- Takes torque from a gearbox carrier to a plastic pinion outside the motor.
- Datum: z = 0 at the floor of the carrier's seat.
- Carrier: plastic, bore 3.90 mm, up to z = 2.9.
- Bearing: bronze bush, 4 mm bore, z = 3.1 to 13.1.
- Pinion: toothed from z = 15.8 to 21.8, with a bore of 4.02 mm narrowed to 3.04 mm between two flats. Two sprung arms reach z = 28; their barbs stand in to a radius of 1.65 mm and must catch at z = 27.5.
- Blocked: 0.21 N m and 30 N across the pinion's teeth.
- The pinion goes on and off by hand. Dry indoor air.
- 20,000 a year.

The worst bending is at the bush's outer end: 30 N x 5.7 mm = 171 N mm, or 28 MPa in a 4 mm shaft. Stiffness and fit matter more than strength, so I choose 303 stainless, which machines freely and needs no plating on the journal.

But for its knurl, the shaft is 3.96 mm throughout, which gives 0.04 mm of play in the bush and a 0.06 mm press in the carrier. Left smooth, that press is too weak for the torque: over 2.4 mm between the chamfers, the acetal carrier, 16.8 mm across, grips with about 29 MPa when new and 12 MPa once it has crept. At a friction of 0.2 that holds 0.34 N m at first but only 0.14 N m later, against 0.21 N m when blocked. So the seat has a straight knurl of 25 teeth from z = 0.4 to 2.6, 4.08 mm over the crests and rolled after grinding. Its teeth bite 0.09 mm deep and pass 0.21 N m at about 21 MPa; the shaft enters the bush by its other end, so the knurl needn't pass through. Two flats, 3 mm apart, run from just before the pinion to the end. Over 6 mm of pinion they pass 0.21 N m at about 30 MPa on the plastic.

The snap groove is 2 mm wide and 3.2 mm across, with its far wall at z = 27.5. It lies beyond the teeth, so its thinner core carries no torque. The total length is 29 mm. Ends and groove are turned, the journal is ground and the flats are milled last.

The model, in build123d:

```python
"""Output shaft. Output shaft: knurled where it is pressed into the carrier at z = 0, with a snap groove and two flats for the pinion."""

from build123d import *

UP = (Align.CENTER, Align.CENTER, Align.MIN)
GRID = 15
MOTOR_L = 4 * GRID
BODY_SIDE = MOTOR_L / 2
GEAR_AT = 38.5
PLAY = 0.2
CAP_T = 1.5
POST_H = 6.8
CAN_L = 30.8
CAN_BOSS_H = 2
CAN_REAR = CAP_T + POST_H + PLAY
CAN_FRONT = CAN_REAR + CAN_L
PLANET_W = 3.2
DOWEL_L = 6
CARRIER_FLOOR = 0.8  # the pins and the output shaft are pressed in until they stand on it
DOWEL_SEAT = DOWEL_L - PLANET_W - PLAY
CARRIER_T = DOWEL_SEAT + CARRIER_FLOOR
STAGE_1 = CAN_FRONT + CAN_BOSS_H + PLAY
CARRIER_1 = STAGE_1 + PLANET_W + PLAY
STAGE_2 = CARRIER_1 + CARRIER_T + PLAY
CARRIER_2 = STAGE_2 + PLANET_W + PLAY
SHAFT_AT = CARRIER_2 + CARRIER_FLOOR
AXLE_D = 4
SHAFT_D, SHAFT_L, SHAFT_CHAMFER = 3.96, 29, 0.3
SHAFT_KNURL_AT, SHAFT_KNURL_L, SHAFT_KNURL_D = 0.4, 2.2, 4.08  # 25 straight teeth in the carrier's seat, drawn as a band over their crests
SHAFT_FLATS = 3
SNAP_AT, SNAP_W, SNAP_D = 25.5, 2, 3.2  # groove for the pinion's barbs
PINION_AT = BODY_SIDE + GEAR_AT
SHAFT_FLATS_L = SHAFT_AT + SHAFT_L - PINION_AT + 0.1


def turned(*points):
    """Half section in the XZ plane, from (radius, height) points."""
    with BuildSketch(Plane.XZ) as section:
        Polygon(*points, align=None)
    return section.sketch


with BuildPart() as shaft:
    Cylinder(SHAFT_D / 2, SHAFT_L, align=UP)
    chamfer(shaft.edges().filter_by(GeomType.CIRCLE), SHAFT_CHAMFER)
    with Locations((0, 0, SHAFT_KNURL_AT)):
        Cylinder(SHAFT_KNURL_D / 2, SHAFT_KNURL_L, align=UP)
    revolve(turned((SNAP_D / 2, SNAP_AT), (AXLE_D, SNAP_AT), (AXLE_D, SNAP_AT + SNAP_W), (SNAP_D / 2, SNAP_AT + SNAP_W)), Axis.Z, mode=Mode.SUBTRACT)
    with Locations((0, 0, SHAFT_L - SHAFT_FLATS_L)), GridLocations(0, SHAFT_FLATS + AXLE_D, 1, 2):
        Box(2 * AXLE_D, AXLE_D, SHAFT_FLATS_L, align=UP, mode=Mode.SUBTRACT)

result = shaft.part
```
